Frame of a see-through servo: drive below, gears above.

- Datum: middle of the upper seam, z up. The lower seam is at z = -7.8. The body drops through a 20.3 x 8.7 mm opening.
- Upright axes on the centreline, true to 0.02 mm: potentiometer x = -5.7 (collar Ø2.0, bush Ø1.5 up to z = 0.65, body Ø5.6 x 3.4 with a flat-sided tail, 5.6 wide, out to x = -2.45); gear pins Ø0.8 at -1.33 and 2.815; motor 5.76 (Ø6 x 12, nose Ø2.6 x 1).
- Board 10 x 6.2 x 0.8 mm, centred at x = -2.75, underside at the lower seam.
- A gear on the potentiometer's axis has its underside at z = 1.1 and passes 20 N down.
- The pin at -1.33 takes 22 N sideways, 4.75 mm up. Its lowest wheel, Ø6.96, starts at z = 0.15. The top cover holds this pin's upper end at z = 6.1 to 7.2, and the other's at 3.35 to 4.1.
- The top cover has a Ø6.75 bore round the potentiometer's axis, to be centred. Near the motor its inner walls are 6.3 mm apart.
- Four 0.8 mm screws pass at x = ±8.75, y = ±2.95.
- The lower cover's lead slot, 1.3 mm wide at x = -10, needs closing down to z = -10.5. That cover's two motor ribs, at x = 3.7, rise to z = -6.8.
- 500,000 a year.

One deck carries all four axes, so a single moulding in clear ABS sets their spacing at the lower end. Deck and walls are 1.05 mm thick, and everything opens along z.

The loaded pin needs more depth than the deck has. A boss under it makes a 1.9 mm seat; the other pin makes do with 0.9 mm. Both bores are 0.01 mm tight. The potentiometer's collar and the motor's nose are pressed in with 0.02 mm.

A part ring, 1.05 mm high, takes the 20 N push 0.05 mm below the gear. It is open toward the neighbouring pin, where other wheels turn.

Below the deck, slim ribs guide the potentiometer, stop the board and cradle the motor. All hang from the deck and draw with the core.

On top, a ring of Ø6.65 centres the cover on the output, and two lips near the motor stop it from turning. A tongue reaches 2.7 mm below the lower seam to shut the lead's slot. Its inner face lies at x = -8.95, in line with the room's wall, which leaves the tongue 0.95 mm thick. At the walls' full 1.05 mm it would stand 0.1 mm inside the room and catch the core.

The part in CadQuery (millimetres):

```python
"""Middle case. Origin: middle of the lower seam face."""

from math import cos, radians, sin, tan
import cadquery as cq

CASE_L, CASE_W, CORNER_R = 20, 8.4, 0.5
BOTTOM_H = 6.6
MIDDLE_H = 7.8
WALL = DECK = 1.05  # thick enough to fill; thinner only beside the screws and the board, and in the tongue
DRAFT, EDGE_R, ROOM_R, ROOM_CORNER_R = 0.5, 0.2, 0.25, 0.4
LEAN = tan(radians(DRAFT))
BOTTOM_STEP = 0.1  # the bottom cover stands this far inside the middle case
WHEEL_ROOM_D = 6.75
POST_R, MOTOR_POST_R, RIB_R = 1.0, 1.2, 0.55
POT_GUIDE_X = (-7.1, -2.9)
POT_GUIDE_H = 4.3
BOARD_RIB_X = (-5.0, 1.5)
CRADLE_X, CRADLE_Y, CRADLE_T, CRADLE_LIP_H = 3.7, 2.0, 1.2, 1.0
LIP_T, LIP_H, LIP_L, LIP_X, PILOT_ANGLE = 0.7, 0.7, 3, 5.5, 220
THRUST_SEAT_R = 1.7
THRUST_SEAT_ANGLE = 240
END_PLAY = 0.05
SLIP, SEAT_PLAY, GLUE_GAP, FREE = 0.04, 0.1, 0.1, 0.15
PRESS, PIN_PRESS = 0.02, 0.01  # all that the plastic bears; the top cover keeps the pins captive
LEAD_IN = 0.1
SHAFT_LEAD_IN = 0.2
CASE_LEAD_IN = 0.3
SCREW_X, SCREW_Y = 8.75, 2.95
SCREW_HOLE = 0.9
STAGES = [(0.15, 10, 29), (0.15, 10, 45), (0.3, 9, 20), (0.3, 9, 20), (0.3, 9, 20)]  # coarse at the end, to bear a stall within walls that fill
CENTRE_ALLOWANCE = 0.02
CENTRES = [m * (pinion + wheel) / 2 + CENTRE_ALLOWANCE for m, pinion, wheel in STAGES]
OUTPUT_X = -5.7
PIN_A_X = OUTPUT_X + CENTRES[4]
PIN_B_X = PIN_A_X + CENTRES[1]
MOTOR_X = PIN_B_X + CENTRES[0]
PIN_D = 0.8
PIN_A_SEAT, PIN_B_SEAT, PIN_SEAT_D, PIN_B_BOSS_D, PIN_BOSS_H = 1.9, 0.9, 1.8, 1.3, 0.1
WHEEL_FACES = [0.75, 0.8, 0.75, 1.35, 2.5]  # FREE lies between one wheel and the next
MOTOR_D = 6
MOTOR_NOSE_D = 2.6
POT_D = 5.6
POT_COLLAR_D = 2.0
POT_BUSH_D = 1.5
BOARD_L, BOARD_W, BOARD_T, BOARD_R, BOARD_X = 10, 6.2, 0.8, 0.5, -2.75
CORE_D = 0.8
LEAD_Z = 2.4
SLOT_W = 1.3
FUNNEL_H = 0.3
SEAM_Z = BOTTOM_H + MIDDLE_H
PIN_BOSS_Z = SEAM_Z + PIN_BOSS_H
GEAR_2_Z = PIN_BOSS_Z + END_PLAY
GEAR_3_Z = GEAR_2_Z + WHEEL_FACES[1] + FREE
SEAT_R = (MOTOR_D + GLUE_GAP) / 2
LEAD_W = 3 * CORE_D
SLOT_Z = LEAD_Z - LEAD_W / 2
TONGUE_Z = SLOT_Z + LEAD_W + FUNNEL_H
SCREW_SPOTS = [(sx * SCREW_X, sy * SCREW_Y) for sx in (-1, 1) for sy in (-1, 1)]
POSTS = [(-SCREW_X, POST_R), (SCREW_X, MOTOR_POST_R)]


def polar(radius, angle):
    return radius * cos(angle), radius * sin(angle)


def level(z):
    return cq.Plane(origin=(0, 0, z), xDir=(1, 0, 0), normal=(0, 0, 1))


def under(z):
    """The plane at height z, facing down."""
    return cq.Plane(origin=(0, 0, z), xDir=(1, 0, 0), normal=(0, 0, -1))


def both_sides(xs, y):
    return [(x, side * y) for x in xs for side in (-1, 1)]


def rounded(length, width, radius):
    return cq.Sketch().rect(length, width).vertices().fillet(radius)


def turned(points):
    """The profile (radius, height) revolved about z."""
    return cq.Workplane("XZ").polyline(points).close().revolve(360, (0, 0, 0), (0, 1, 0)).val()


def placed(body, plane, points):
    """A copy of the body at each point of the plane."""
    return cq.Workplane(plane).pushPoints(points).eachpoint(lambda loc: body.moved(loc), True)


def bore(diameter, depth, lead_in):
    """A hole along z from the origin, with a chamfer at its mouth."""
    radius = diameter / 2
    return turned([(0, 0), (radius + lead_in, 0), (radius, lead_in), (radius, depth), (0, depth)])


def chamfered(radius, height, corner, lean=0):
    """A round along z from the origin, with a chamfer at its upper end."""
    rim = radius - height * lean
    return turned([(0, 0), (radius, 0), (rim, height - corner), (rim - corner, height), (0, height)])


def sector(inner_r, outer_r, middle, width, x, z):
    start, mid, end = [radians(middle + side * width / 2) for side in (-1, 0, 1)]
    return (
        cq.Workplane("XY", origin=(x, 0, z))
        .moveTo(*polar(outer_r, start))
        .threePointArc(polar(outer_r, mid), polar(outer_r, end))
        .lineTo(*polar(inner_r, end))
        .threePointArc(polar(inner_r, mid), polar(inner_r, start))
        .close()
    )


def case_room(length, width):
    """The inside of a lower case part, between its four screw posts."""
    outline = cq.Sketch().rect(length, width)
    for x, radius in POSTS:
        outline = outline.push(both_sides([x], SCREW_Y)).circle(radius, mode="s").reset()
    return outline.clean().vertices().fillet(ROOM_CORNER_R).reset()


under_deck, inner_y = MIDDLE_H - DECK, CASE_W / 2 - WALL
boss_top = MIDDLE_H + PIN_BOSS_H
case = cq.Workplane("XY").placeSketch(rounded(CASE_L, CASE_W, CORNER_R)).extrude(MIDDLE_H, taper=DRAFT)
room = (
    cq.Workplane("XY")
    .placeSketch(case_room(CASE_L - 2 * WALL, 2 * inner_y))
    .extrude(under_deck, taper=DRAFT)
    .faces(">Z")
    .edges()
    .fillet(ROOM_R)
)
case = case.cut(room)

# seat for the board
board_seat = (
    cq.Workplane("XY", origin=(BOARD_X, 0, 0))
    .placeSketch(rounded(BOARD_L + 2 * FREE, BOARD_W + FREE + SLIP, BOARD_R))
    .extrude(BOARD_T + FREE, taper=DRAFT)
)
case = case.cut(board_seat)

# ribs that guide and key the potentiometer, stop the board and cradle the motor
for xs, height, corner in ((POT_GUIDE_X, POT_GUIDE_H, CASE_LEAD_IN), (BOARD_RIB_X, under_deck - BOARD_T - FREE, END_PLAY)):
    spots = both_sides(xs, (POT_D + SEAT_PLAY) / 2 + RIB_R)
    case = case.union(placed(chamfered(RIB_R, height, corner, LEAN), under(under_deck), spots))
cradle = (
    cq.Workplane(under(under_deck))
    .pushPoints(both_sides([CRADLE_X], (CRADLE_Y + inner_y + EDGE_R) / 2))
    .rect(CRADLE_T, inner_y + EDGE_R - CRADLE_Y)
    .extrude(under_deck - CRADLE_LIP_H - FREE, taper=DRAFT)
)
case = case.union(cradle)
motor_seat = cq.Solid.makeCone(SEAT_R + under_deck * LEAN, SEAT_R, under_deck, cq.Vector(MOTOR_X, 0, 0))
case = case.cut(cq.Workplane(obj=motor_seat))

# a pilot ring centres the top cover on the output, and two lips clock it
pilot_r = (WHEEL_ROOM_D - SEAT_PLAY) / 2
pilot = (
    sector(pilot_r - LIP_T, pilot_r, 180, PILOT_ANGLE, OUTPUT_X, MIDDLE_H)
    .extrude(LIP_H)
    .faces(">Z")
    .edges()
    .chamfer(SHAFT_LEAD_IN)
)
lips = (
    cq.Workplane(level(MIDDLE_H))
    .pushPoints(both_sides([LIP_X], inner_y - (SEAT_PLAY + LIP_T) / 2))
    .rect(LIP_L, LIP_T)
    .extrude(LIP_H)
    .faces(">Z")
    .edges()
    .chamfer(SHAFT_LEAD_IN)
)
case = case.union(pilot).union(lips)

# tongue that closes the slot and keeps the lead in its jaws; its inner face is in line with the room's wall, so that the core draws
tongue = (
    cq.Workplane(under(0))
    .center((BOTTOM_STEP + WALL - CASE_L) / 2, 0)
    .rect(WALL - BOTTOM_STEP, SLOT_W - FREE)
    .extrude(BOTTOM_H - TONGUE_Z, taper=DRAFT)
    .faces("<Z")
    .edges()
    .chamfer(SHAFT_LEAD_IN)
)
case = case.union(tongue)

# thrust seat: a push on the output passes through the third gear into the deck
thrust_seat = sector(POT_BUSH_D / 2, THRUST_SEAT_R, 180, THRUST_SEAT_ANGLE, OUTPUT_X, MIDDLE_H)
case = case.union(thrust_seat.extrude(GEAR_3_Z - END_PLAY - SEAM_Z))

# press seats of the gear pins, the potentiometer's collar and the motor's nose
pin_seat = (
    cq.Workplane(under(under_deck))
    .center(PIN_A_X, 0)
    .circle(PIN_SEAT_D / 2)
    .extrude(PIN_A_SEAT + WALL - PIN_BOSS_H - DECK)
)
case = case.union(pin_seat)
for x, boss_d, depth in ((PIN_A_X, PIN_SEAT_D, PIN_A_SEAT), (PIN_B_X, PIN_B_BOSS_D, PIN_B_SEAT)):
    boss = cq.Workplane(under(boss_top)).center(x, 0).circle(boss_d / 2).extrude(PIN_BOSS_H)
    case = case.union(boss).cut(placed(bore(PIN_D - PIN_PRESS, depth, LEAD_IN), under(boss_top), [(x, 0)]))
for x, diameter in ((OUTPUT_X, POT_COLLAR_D), (MOTOR_X, MOTOR_NOSE_D)):
    case = case.cut(placed(bore(diameter - PRESS, 2 * DECK, CASE_LEAD_IN), level(under_deck), [(x, 0)]))
case = case.cut(placed(bore(SCREW_HOLE, MIDDLE_H, LEAD_IN), level(0), SCREW_SPOTS))

result = case
```
